- One of two identical side plates that hold a tilting foot tray on a radiotherapy couch.
- The tray turns about a pivot 26 mm above the base plate. Staff must be able to fix it at 0°, 4°, 8° or 12°, by hand and without tools.
- Tray: 15 mm thick, with two M6 threads in each side edge, one at the pivot and one 160 from it.
- Base: the plate's foot may reach from 42 behind the pivot to 176 in front of it.
- Load: a patient pushes with 300 N, up to 100 above the pivot, shared by both plates.
- Hand screws have heads 22 across.
- No metal; wiped with disinfectant.
- Number needed: 300 a year.

Four fixed angles need no slot and no scale, only a row of holes. A slot would hold by friction alone and could slip.

The holes lie on an arc of 160 round the pivot, where 4° is 11.2 mm. At 6.6 across for M6, they keep 4.6 of plastic between them. A shorter arc would bring them closer together.

The push gives 300 × 100 / 160 / 2 = 94 N on each locking screw, or 94 / (6 × 12) = 1.3 MPa in a 12 mm plate. ABS sheet of that thickness also stands firmly when its foot is bonded to the base.

The outline is a low arch, about 80 high, that covers the topmost hole at 59 and falls toward the pivot. Its upper corners have large radii, so it wipes clean. The plate is flat and the same from both faces, so one part serves left and right. Its outline is milled from sheet on a router, and the holes are drilled in the same clamping. A laser is no choice here: it melts and chars ABS of 12 mm, and the fumes contain hydrogen cyanide.

The part in FreeCAD (millimetres):

```python
"""Foot cheek. An arch with the tray's pivot, and a hole for each of its angles."""

import math
import FreeCAD as App
import Part
from FreeCAD import Vector

METRIC = {3: (0.5, 3.4, 5.5, 2.5, 6.5), 4: (0.7, 4.5, 7, 3, 8), 5: (0.8, 5.5, 8.5, 4, 10), 6: (1, 6.6, 10, 5, 11), 8: (1.25, 9, 13, 6, 15),
          10: (1.5, 11, 16, 8, 18), 12: (1.75, 13.5, 18, 10, 20), 16: (2, 17.5, 24, 14, 26)}
AID_T = 12
FOOT_PIVOT = (-2478, 26)
FOOT_TILTS = (0, 4, 8, 12)
FOOT_LOCK_R = 160
FOOT_CHEEK = [(-42, 0), (-28, 42, 25), (70, 82, 150), (180, 80, 45), (190, 25, 40), (176, 0)]  # from the pivot, and from the base
THUMB_SCREW = (6, 25, 22, 12)  # thread and length; the head's diameter and height


def sin(a):
    return math.sin(math.radians(a))


def cos(a):
    return math.cos(math.radians(a))


def outline(points):
    """A polygon face; a third number is that corner's own radius."""
    flat = [Vector(p[0], p[1], 0) for p in points]
    corners = []  # where each corner starts, its arc's middle, and where it stops
    for i, p in enumerate(points):
        corner = flat[i]
        if len(p) < 3:
            corners.append((corner, None, corner))
            continue
        r = p[2]
        back = (flat[i - 1] - corner).normalize()
        ahead = (flat[(i + 1) % len(flat)] - corner).normalize()
        half = back.getAngle(ahead) / 2
        setback = r / math.tan(half)
        middle = corner + (back + ahead).normalize() * (r / math.sin(half) - r)
        corners.append((corner + back * setback, middle, corner + ahead * setback))
    edges = []
    for (start, middle, stop), following in zip(corners, corners[1:] + corners[:1]):
        if middle is not None:
            edges.append(Part.Arc(start, middle, stop).toShape())
        edges.append(Part.LineSegment(stop, following[0]).toShape())
    return Part.Face(Part.Wire(edges))


cheek = outline(FOOT_CHEEK).extrude(Vector(0, 0, AID_T))
holes = [(0, FOOT_PIVOT[1]), *((FOOT_LOCK_R * cos(a), FOOT_PIVOT[1] + FOOT_LOCK_R * sin(a)) for a in FOOT_TILTS)]
for x, y in holes:
    cheek = cheek.cut(Part.makeCylinder(METRIC[THUMB_SCREW[0]][1] / 2, AID_T, Vector(x, y, 0)))

result = cheek
Part.show(result)
```
